The two pressed discs of a caster wheel need something to hold them together for good, and the wheel's rollers need an outer track. One piece should do both.

From the wheel's mid-plane: each disc has a 26.4 mm hole and, on its outer face, a conical seat rising outward at 30 degrees to the mid-plane. The seat starts 15.6 mm out at 13 mm radius and is straight to 14.3 mm radius, where it begins to round over. The discs squeeze a rubber tyre and push outward on whatever holds them.

Inside, eight 4 mm rollers, 25.8 mm long, run on a fixed 15 mm bush. Leave about 0.1 mm of radial play. A fixed cover lies 20.2 mm out at each end, and a 2.2 mm thick plastic flange has to fit under it.

Wheel load 1,000 N, walking pace, greased. 200,000 a year.

Bush, rollers and play give the bore: 15 + 8 + 0.2 = 23.2 mm. With a 1.4 mm wall the outside is 26 mm, which slides through the disc holes.

So it is a length of drawn tube, pushed through both discs and flared at each end by 60 degrees onto their cones. The flare needs no thread or weld, pulls the discs together against the rubber, and centres them.

It opens to 29.4 mm across, which covers the straight part of the seat, and bends over a radius of one wall. The middle of the wall stretches by about 17 percent, so the tube must be soft: S235, zinc plated. The price is a soft roller track, which beds in by some hundredths.

The flared ends reach 17.8 mm from the mid-plane. That leaves 2.4 mm under the cover for the 2.2 mm flange.

The model, in FreeCAD:

```python
"""Hub sleeve. As flared over the discs."""

from math import cos, radians, sin, tan

import FreeCAD as App
import Part
from FreeCAD import Vector

SLEEVE_D = 26
SLEEVE_WALL = 1.4
FLARE_Z = 15.6
FLARE = 1.7
CONE = 30
SLOPE = tan(radians(CONE))

rim_x, rim_z = SLEEVE_D / 2 + FLARE, FLARE_Z + FLARE * SLOPE

# Upper half of the wall section, from the outer bend round the rim to the inner bend
half = [
    (SLEEVE_D / 2, FLARE_Z),
    (rim_x, rim_z),
    (rim_x - SLEEVE_WALL * sin(radians(CONE)), rim_z + SLEEVE_WALL * cos(radians(CONE))),
    (SLEEVE_D / 2 - SLEEVE_WALL, FLARE_Z + SLEEVE_WALL * tan(radians(45 - CONE / 2))),
]


def circles(shape, radius):
    return [
        e for e in shape.Edges
        if isinstance(e.Curve, Part.Circle) and abs(e.Curve.Radius - radius) < 1e-4
    ]


points = [Vector(x, 0, z) for x, z in half + [(x, -z) for x, z in half[::-1]]]
section = Part.Face(Part.makePolygon(points + points[:1]))
sleeve = section.revolve(Vector(0, 0, 0), Vector(0, 0, 1), 360)

# Outer bends, then the inner bends around the same centres
sleeve = sleeve.makeFillet(SLEEVE_WALL, circles(sleeve, SLEEVE_D / 2))
result = sleeve.makeFillet(2 * SLEEVE_WALL, circles(sleeve, SLEEVE_D / 2 - SLEEVE_WALL))

Part.show(result)
```
